We need a housing over the drives of a robot's outer arm. It carries no load, but it encloses 220 V motors, so it must be flame-retardant. Use is indoors, 5 to 40 °C.

x starts at the elbow axis, heights at the frame's rim.
- Frame: outline of radius 57 about x = 0 and 400. A spigot 8 high, radius 53.8 about x = 1 and 400, stands inside. M3 threads on both sides at x = 60, 190, 320, height 4.5.
- Motors, 80 square, but 60 over their top 54 mm: at x = 144 up to 192, at x = 264 up to 170. Their plates, 102 wide, reach 70 with their screws.
- Connector panel, 98 wide, round about x = 0 at the elbow and reaching to x = 105, top at 191, its screw heads at 194: its fittings stand up through the roof between x = -16 and 95, ±21 wide.
- Lifting shaft at x = 400, 25 across. Its 44 mm collar comes down to 99. Round it, a hexagonal nut plate, 97 across its corners and 86 across its flats, with a flat to the front, reaches 91, and the screw heads in its corners 96. Under it the nut's flange, 92 across, reaches 86, and the nut's housing, 103 wide from x = 344 to its round front at 449 (radius 51.5 about x = 397), reaches 78.

500 a year.

The shape is a long shell with a narrow tower, open at the bottom. Formed sheet would thin in the tower, so it is injection moulded in ABS V0, 3 mm thick, but 2 at the tower's mouth and in the window's lip. The mould parts at the rim, and 1° of draft on the sides lets the shell off its core. The six screw holes are drilled afterwards in a jig, which avoids side cores.

The roof is 198 mm high over the taller motor, about 3 mm clear of it, and falls toward the front. The tower rises to 225. Its mouth is 50 mm across, 3 mm from the collar all round, with a rounded lip, since the collar sinks 126 mm into it.

A window of 118 x 54 passes the connectors, and a lip stiffens its edge. The rim fits the spigot with 0.35 mm of play a side, and the draft takes 0.14 of it over the spigot's height, which leaves 0.21 at the top. For this the inside is widened by 0.15 mm a side over its lowest 9 mm, to a wall of 2.85; without that only about 0.06 would be left at the top, less than a moulding this wide can be held to. The extra 1 mm at the elbow leaves room to shrink in the cold.

The part in FreeCAD (millimetres):

```python
"""Cover."""

import math
import FreeCAD as App
import Part
from FreeCAD import Vector

LINK_2 = 400
CLEAR = {3: 3.4, 4: 4.5, 5: 5.5, 6: 6.6}

FRAME_R = 57
COVER_SCREWS_X, COVER_SCREW_H = (60, 190, 320), 4.5
COVER_H = 198
COVER_WALL = 3
COVER_DRAFT = 1
COVER_EDGE = 5
RIM_ROOM, RIM_H = 0.15, 9  # widens the inside round the frame's spigot, which is 8 high
ROOF = [(160, COVER_H), (262, 192.5), (340, 179), (375, 166), (408, 145), (434, 118), (460, 75)]
ROOF_END_SLOPE = 65
TOWER_H, TOWER_R, TOWER_TAPER, TOWER_BLEND, TOWER_LIP = 225, 27, 4.5, 8, 0.8
MOUTH_GAP, THROAT_L = 3, 25  # low in the stroke the upper collar sinks into the tower, this far from its rounded lip all round
WINDOW_FROM, WINDOW_TO, WINDOW_W, WINDOW_CORNER, WINDOW_LIP, LIP_T, LIP_ROOT = -20, 98, 54, 12, 3.2, 2, 1
COLLAR_D = 44


def bay(x0, x1, width, corner, z=0):
    """A rounded rectangle about the x axis."""
    y, c = width / 2, corner
    k = corner * (1 - math.sqrt(0.5))

    def line(a, b):
        return Part.LineSegment(Vector(*a, z), Vector(*b, z)).toShape()

    def arc(a, b, c):
        return Part.Arc(Vector(*a, z), Vector(*b, z), Vector(*c, z)).toShape()

    return Part.Wire([
        line((x0 + c, -y), (x1 - c, -y)),
        arc((x1 - c, -y), (x1 - k, -y + k), (x1, -y + c)),
        line((x1, -y + c), (x1, y - c)),
        arc((x1, y - c), (x1 - k, y - k), (x1 - c, y)),
        line((x1 - c, y), (x0 + c, y)),
        arc((x0 + c, y), (x0 + k, y - k), (x0, y - c)),
        line((x0, y - c), (x0, -y + c)),
        arc((x0, -y + c), (x0 + k, -y + k), (x0 + c, -y)),
    ])


def link(r, length, z=0):
    """The outline round two circles."""
    a, b = Vector(0, r, z), Vector(0, -r, z)
    c, d = Vector(length, -r, z), Vector(length, r, z)
    return Part.Wire([
        Part.Arc(a, Vector(-r, 0, z), b).toShape(),
        Part.LineSegment(b, c).toShape(),
        Part.Arc(c, Vector(length + r, 0, z), d).toShape(),
        Part.LineSegment(d, a).toShape(),
    ])


def roof_line(points):
    """A smooth edge that starts level and ends at the roof's end slope."""
    slope = math.radians(ROOF_END_SLOPE)
    curve = Part.BSplineCurve()
    curve.interpolate(
        Points=points,
        InitialTangent=Vector(1, 0, 0),
        FinalTangent=Vector(math.cos(slope), 0, -math.sin(slope)),
    )
    return curve.toShape()


def cover_form(inset):
    """The cover as a solid: its outside, or with the wall as inset, the room in it."""
    r, lean = FRAME_R - inset, math.tan(math.radians(COVER_DRAFT))
    tower_foot, tower_r = ROOF[-2][1] - 20, TOWER_R - inset
    form = Part.makeLoft([link(r, LINK_2), link(r - lean * TOWER_H, LINK_2, TOWER_H)], True, True)

    points = [Vector(x, 0, z) for x, z in ROOF]
    if inset:
        crown = roof_line(points)
        inward = [crown.tangentAt(crown.Curve.parameter(p)).cross(Vector(0, -1, 0)) for p in points]
        points = [p + way * inset for p, way in zip(points, inward)]
    rest = Part.makePolygon([
        points[-1],
        Vector(ROOF[-1][0], 0, -1),
        Vector(-2 * FRAME_R, 0, -1),
        Vector(-2 * FRAME_R, 0, COVER_H - inset),
        points[0],
    ])
    profile = Part.Face(Part.Wire([roof_line(points)] + rest.Edges))
    profile.translate(Vector(0, -2 * FRAME_R, 0))
    form = form.common(profile.extrude(Vector(0, 4 * FRAME_R, 0)))

    edges = [
        e for e in form.Edges
        if e.BoundBox.ZMin > 1 and abs(e.CenterOfMass.y) + abs(e.CenterOfMass.x - ROOF[0][0]) > 1
    ]
    form = form.makeFillet(COVER_EDGE - inset, edges)

    foot_r = tower_r + (TOWER_H - tower_foot) * math.tan(math.radians(TOWER_TAPER))
    form = form.fuse(Part.makeCone(foot_r, tower_r, TOWER_H - tower_foot, Vector(LINK_2, 0, tower_foot)))
    # the curve where the tower meets the roof
    edges = [
        e for e in form.Edges
        if isinstance(e.Curve, Part.BSplineCurve) and e.BoundBox.YMin > -foot_r and e.BoundBox.YMax < foot_r
    ]
    form = form.makeFillet(TOWER_BLEND + inset, edges)
    if not inset:
        form = form.makeFillet(TOWER_LIP, [e for e in form.Edges if e.CenterOfMass.z > TOWER_H - 0.01])
    return form


def rim_form():
    """The wider room at the rim, drafted: it gives back the play that the draft takes from the spigot."""
    r, lean = FRAME_R - COVER_WALL + RIM_ROOM, math.tan(math.radians(COVER_DRAFT))
    return Part.makeLoft([link(r, LINK_2), link(r - lean * RIM_H, LINK_2, RIM_H)], True, True)


def window_form(grow):
    """The user panel's window, drafted, down to the end of its lip."""
    foot = COVER_H - COVER_WALL - WINDOW_LIP
    head = COVER_H - grow
    wide = grow + (head - foot) * math.tan(math.radians(3))
    outlines = [
        bay(WINDOW_FROM - g, WINDOW_TO + g, WINDOW_W + 2 * g, WINDOW_CORNER + g, z)
        for g, z in ((grow, foot), (wide, head))
    ]
    return Part.makeLoft(outlines, True, True)


def lip_form():
    """The lip round the window, blended into the roof."""
    roof, skirt = COVER_H - COVER_WALL, LIP_T + 2 * LIP_ROOT
    outline = bay(WINDOW_FROM - skirt, WINDOW_TO + skirt, WINDOW_W + 2 * skirt, WINDOW_CORNER + skirt, roof)
    plate = Part.Face(outline).extrude(Vector(0, 0, COVER_WALL / 2))
    form = window_form(LIP_T).fuse(plate).removeSplitter()
    # the skirt's underside is the only face with a hole
    underside = [f for f in form.Faces if len(f.Wires) == 2][0]
    root = min(underside.Wires, key=lambda w: w.Length)
    return form.makeFillet(LIP_ROOT, root.Edges)


MOUTH_R = COLLAR_D / 2 + MOUTH_GAP


def throat_form():
    """Opens the tower's tip for the upper collar, drafted, up to its lip."""
    return Part.makeCone(
        MOUTH_R + THROAT_L * math.tan(math.radians(COVER_DRAFT)),
        MOUTH_R,
        THROAT_L,
        Vector(LINK_2, 0, TOWER_H - TOWER_LIP - THROAT_L),
    )


def mouth_form():
    """Rounds the inner edge of the tower's lip."""
    low = Vector(LINK_2 + MOUTH_R, 0, TOWER_H - TOWER_LIP)
    high = Vector(LINK_2 + MOUTH_R + TOWER_LIP, 0, TOWER_H)
    k = TOWER_LIP * (1 - math.sqrt(0.5))
    middle = Vector(LINK_2 + MOUTH_R + k, 0, TOWER_H - k)
    rest = Part.makePolygon([high, Vector(LINK_2, 0, TOWER_H), Vector(LINK_2, 0, TOWER_H - TOWER_LIP), low])
    profile = Part.Face(Part.Wire(rest.Edges + [Part.Arc(low, middle, high).toShape()]))
    return profile.revolve(Vector(LINK_2, 0, 0), Vector(0, 0, 1), 360)


cover = cover_form(0)
cover = cover.cut(cover_form(COVER_WALL))
cover = cover.cut(rim_form())
cover = cover.cut(throat_form())
cover = cover.cut(mouth_form())
cover = cover.fuse(lip_form()).removeSplitter()
cover = cover.cut(window_form(0))
for side in (-1, 1):
    for x in COVER_SCREWS_X:
        cover = cover.cut(Part.makeCylinder(
            CLEAR[3] / 2, 2 * COVER_WALL, Vector(x, side * FRAME_R, COVER_SCREW_H), Vector(0, -side, 0)
        ))

result = cover
Part.show(result)
```
